Technicians change the oil of a standing vacuum pump with a syringe, and this tube is what the syringe draws through. It hangs from the underside of the pump's base, where a hole 3.97 mm across and 10 mm deep leads on to the oil port. The tube's axis is 30.4 mm from the pump's axis. A round bearing retainer, 55 mm across and centred on the pump's axis, stands 4 mm proud of the underside. The oil cup around it has a 68 mm bore, and its floor lies 56.5 mm below the base, with a 3 mm radius in the corner. As little old oil as possible should stay behind. It lives in mineral oil at fore-vacuum and must not drop out. Make 400 a year.

The tube has to end close to the floor without touching it. At 55 mm below the base it stops 1.5 mm above, so about 5 ml stays in the 68 mm cup.

I turn it from 304 bar, 5 mm outside with a 3 mm bore. At 30.4 mm from the axis that leaves 0.4 mm to the bearing retainer, 1.1 mm to the cup's wall and 0.6 mm to its rounded corner, so a thicker tube would soon touch. The top steps down to a 4 mm spigot, 9 mm long, which presses into the hole with 0.03 mm of interference and needs no thread or glue. The step is a shoulder against the base: it sets the depth, and with it the gap at the floor. A small chamfer leads the spigot in.

The part in build123d (millimetres):

```python
"""Dip tube, drawn upside down: z = 0 is the shoulder against the base, and z points down into the cup."""

from build123d import *

DIP_TUBE = 5
DIP_BORE = 3
DIP_L = 55
DIP_D = 4
DIP_SUNK = 10


def section(*corners):
    """Half section through corners (diameter, z); a third number is a chamfer or, if negative, a radius."""
    with BuildSketch(Plane.XZ) as sketch:
        Polygon(*[(d / 2, z) for d, z, *_ in corners], align=None)
        for d, z, size in (corner for corner in corners if len(corner) == 3):
            (chamfer if size > 0 else fillet)(sketch.vertices().sort_by_distance((d / 2, z, 0))[0], abs(size))
    return sketch.sketch


with BuildPart() as tube:
    revolve(section((DIP_BORE, 1 - DIP_SUNK), (DIP_D, 1 - DIP_SUNK, 0.2), (DIP_D, 0), (DIP_TUBE, 0), (DIP_TUBE, DIP_L), (DIP_BORE, DIP_L)))

result = tube.part
```
